- Job: carries a pole-mounted fuse cutout from its insulator to the pole bracket, and earths the insulator's middle.
- Insulator side: welded to a steel sleeve, 36 mm outside diameter and 20 mm tall. Datum: the sleeve's axis and mid-height.
- Rubber is later moulded over the root to 40 mm from the axis, 37 mm wide and 16 mm high. It needs at least 3 mm of cover, and the mould needs a straight strap there.
- Pole side: a level bracket with two M12 bolts 38 mm apart in line with the strap, the outer one with a square neck. The insulator's top must lean 20 degrees away from the pole.
- Bolt heads and spanner must clear insulator sheds of 45 mm radius.
- Load: 59 Nm of steady bending in the vertical plane, and a short knock of up to 80 Nm when the fuse holder drops.
- Outdoors for decades. 20,000 a year.

The bending decides the section. A strip of 30 × 8 mm has a modulus of 320 mm³, so 59 Nm gives 184 MPa. Across a 13.5 mm bolt hole only 176 mm³ is left, and the stress could reach 335 MPa. That rules out mild steel and calls for S355. The knock, if it arrived whole, would give 250 MPa in the full strip and pass yield at the hole, so a drop test must show that the clamped joint takes its share.

The same section leaves 3.5 mm of rubber at the edges and 4 mm above and below. The single 20 degree bend has its corner 49 mm from the axis and an 18 mm inside radius, so the strap is still straight where the rubber ends.

One die pierces, notches and bends it. The root is notched to an 18 mm radius to sit against the sleeve for welding. The holes lie 46 and 84 mm beyond the bend, clear of it and of the sheds. The outer one is square and keeps its bolt from turning. Galvanising follows the welding, so the seams are covered too.

CAD program (FreeCAD, mm):

```python
"""Mounting strap."""

import FreeCAD as App
import Part
from FreeCAD import Vector
from math import cos, radians, sin, tan


def polar(r, angle, start=Vector(0, 0, 0)):
    return start + Vector(r * cos(radians(angle)), 0, r * sin(radians(angle)))


TILT = 20
SLEEVE_D = 36
STRAP_T, STRAP_W, STRAP_R, STRAP_HOLE = 8, 30, 18, 13.5
STRAP_KNEE, STRAP_L, STRAP_HOLES = Vector(-49, 0, 0), 103, (46, 84)
STRAP_PAD = App.Placement(STRAP_KNEE, App.Rotation(Vector(0, 1, 0), -TILT))
STRAP_SADDLE = 13


def strip(thickness, width, radius):
    """A strip bent along a middle line in XZ, with that inside radius."""
    middle = radius + thickness / 2
    outside = radius + thickness
    centre = STRAP_KNEE + Vector(middle * tan(radians(TILT / 2)), 0, -middle)
    start = Vector(-STRAP_SADDLE, 0, 0)
    end = polar(STRAP_L, 180 + TILT, STRAP_KNEE)

    start_top = polar(thickness / 2, 90, start)
    start_bottom = polar(-thickness / 2, 90, start)
    end_top = polar(thickness / 2, 90 + TILT, end)
    end_bottom = polar(-thickness / 2, 90 + TILT, end)
    top = [polar(outside, 90 + a, centre) for a in (0, TILT / 2, TILT)]
    bottom = [polar(radius, 90 + a, centre) for a in (TILT, TILT / 2, 0)]

    profile = Part.Wire([
        Part.LineSegment(start_top, top[0]).toShape(),
        Part.Arc(*top).toShape(),
        Part.LineSegment(top[2], end_top).toShape(),
        Part.LineSegment(end_top, end_bottom).toShape(),
        Part.LineSegment(end_bottom, bottom[0]).toShape(),
        Part.Arc(*bottom).toShape(),
        Part.LineSegment(bottom[2], start_bottom).toShape(),
        Part.LineSegment(start_bottom, start_top).toShape(),
    ])
    profile.translate(Vector(0, -width / 2, 0))
    return Part.Face(profile).extrude(Vector(0, width, 0))


strap = strip(STRAP_T, STRAP_W, STRAP_R)
strap = strap.cut(Part.makeCylinder(SLEEVE_D / 2, 2 * STRAP_T, Vector(0, 0, -STRAP_T)))

round_hole = Part.makeCylinder(STRAP_HOLE / 2, 2 * STRAP_T, Vector(-STRAP_HOLES[0], 0, -STRAP_T))
square_hole = Part.makeBox(
    STRAP_HOLE, STRAP_HOLE, 2 * STRAP_T,
    Vector(-STRAP_HOLES[1] - STRAP_HOLE / 2, -STRAP_HOLE / 2, -STRAP_T),
)
square_hole = square_hole.makeFillet(
    1.5, [e for e in square_hole.Edges if e.BoundBox.ZLength > STRAP_T]
)
for hole in (round_hole, square_hole):
    strap = strap.cut(hole.transformed(STRAP_PAD.toMatrix()))

result = strap
Part.show(result)
```
